Please design the plug that closes the blind end of a 15 mm air cylinder. Depths run inward from the cylinder body's end face.

The hole is 17 mm wide to 5 deep, narrows on a cone of 20 degrees to the axis to 16 mm, and narrows again to the 15 mm bore at 11.5. A circlip's inner face lies at 2.9 and keeps the plug in. The seal is a stock O-ring, 13.5 x 1.5.

Air enters through the wall between 12.5 and 15.5 deep and must reach the piston freely. The retracted piston shows a flat rubber ring, 12 mm across, at 14 deep. In its middle a 7.5 mm knob stands out to 13.2. On a hard stop the piston runs 1 mm further, and the rubber should then land on the plug. Proof pressure is 10.5 bar. The air is dry and filtered. Yearly need: 1,500.

Every feature is round, so the plug is turned from 6061-T6 bar and anodised. It is 10.1 mm long, from the circlip at 2.9 deep to a face at 13, where the rubber lands after its 1 mm of overrun.

A cone on the plug rests on the hole's first cone and the circlip closes the other side, so no thread is needed. At proof pressure the circlip holds 1.05 × π/4 × 16² = 211 N.

The land is 15.94 mm across. Its O-ring groove has a 13.6 mm root, which leaves 1.2 mm for the 1.5 mm cord: 20% squeeze.

From 10 deep the plug narrows to an 11.5 mm nose. Air passes all round it, 1.75 mm wide in the bore. A recess 8.2 across and 1.5 deep swallows the knob, which enters it by 0.8 mm at full overrun, so rubber and not metal takes the contact.

CAD program (FreeCAD, mm):

```python
"""Rear cover: the plug. z = 0 is its inner face, 13 deep, and z runs outward, so depth is 13 - z."""

import math
import FreeCAD as App
import Part
from FreeCAD import Vector

LEAD = 0.3  # lead-in chamfer
BREAK = 0.2  # small chamfer on the land's edge
MOUTH_D, MOUTH_L = 17, 5  # wider than a fitted O-ring, which so passes the circlip's groove untouched
SEAT_D = 16  # the part of the hole in which the O-ring seals
CONE_ANGLE = 20  # of the cones that lead the seals from mouth to seat and from seat to bore
CONE = math.tan(math.radians(CONE_ANGLE))
CLIP_EDGE = 1.8
CLIP_GROOVE_W = 1.1
CLIP_IN = CLIP_EDGE + CLIP_GROOVE_W
HEAD_D, COVER_D, NOSE_D = MOUTH_D - 0.1, SEAT_D - 0.06, 11.5
REAR_LAND = 10
REAR_FACE = 13
RECESS_D, RECESS_DEPTH = 8.2, 1.5  # in the rear cover, for the piston's knob
ORING_AT, ORING_GROOVE_W, ORING_GROOVE_D = 8, 2, 13.6
REAR_COVER_L = REAR_FACE - CLIP_IN


def half_section(*points):
    """The (radius, z) outline of a round piece."""
    corners = [Vector(r, 0, z) for r, z in points]
    return Part.Face(Part.makePolygon(corners + corners[:1]))


def groove(r, root, at, width):
    """Corners of a square groove in a half section that runs toward +z."""
    return [(r, at - width / 2), (root, at - width / 2), (root, at + width / 2), (r, at + width / 2)]


def cone_depth(d):
    """Depth at which the mouth's cone has this diameter."""
    return MOUTH_L + (MOUTH_D - d) / 2 / CONE


def cover_outside(face, land, length):
    """Outside of the cover from the inner face: nose, land with its O-ring groove, stop cone, head."""
    nose, r, head = NOSE_D / 2, COVER_D / 2, HEAD_D / 2
    return [(nose - LEAD, 0), (nose, LEAD), (nose, face - land), (r - BREAK, face - land), (r, face - land + BREAK),
            *groove(r, ORING_GROOVE_D / 2, face - ORING_AT, ORING_GROOVE_W),
            (r, face - cone_depth(COVER_D)), (head, face - cone_depth(HEAD_D)), (head, length)]


section = half_section((0, 0), *cover_outside(REAR_FACE, REAR_LAND, REAR_COVER_L), (0, REAR_COVER_L))
cover = section.revolve(Vector(0, 0, 0), Vector(0, 0, 1), 360)
cover = cover.cut(Part.makeCylinder(RECESS_D / 2, RECESS_DEPTH))

result = cover
Part.show(result)
```
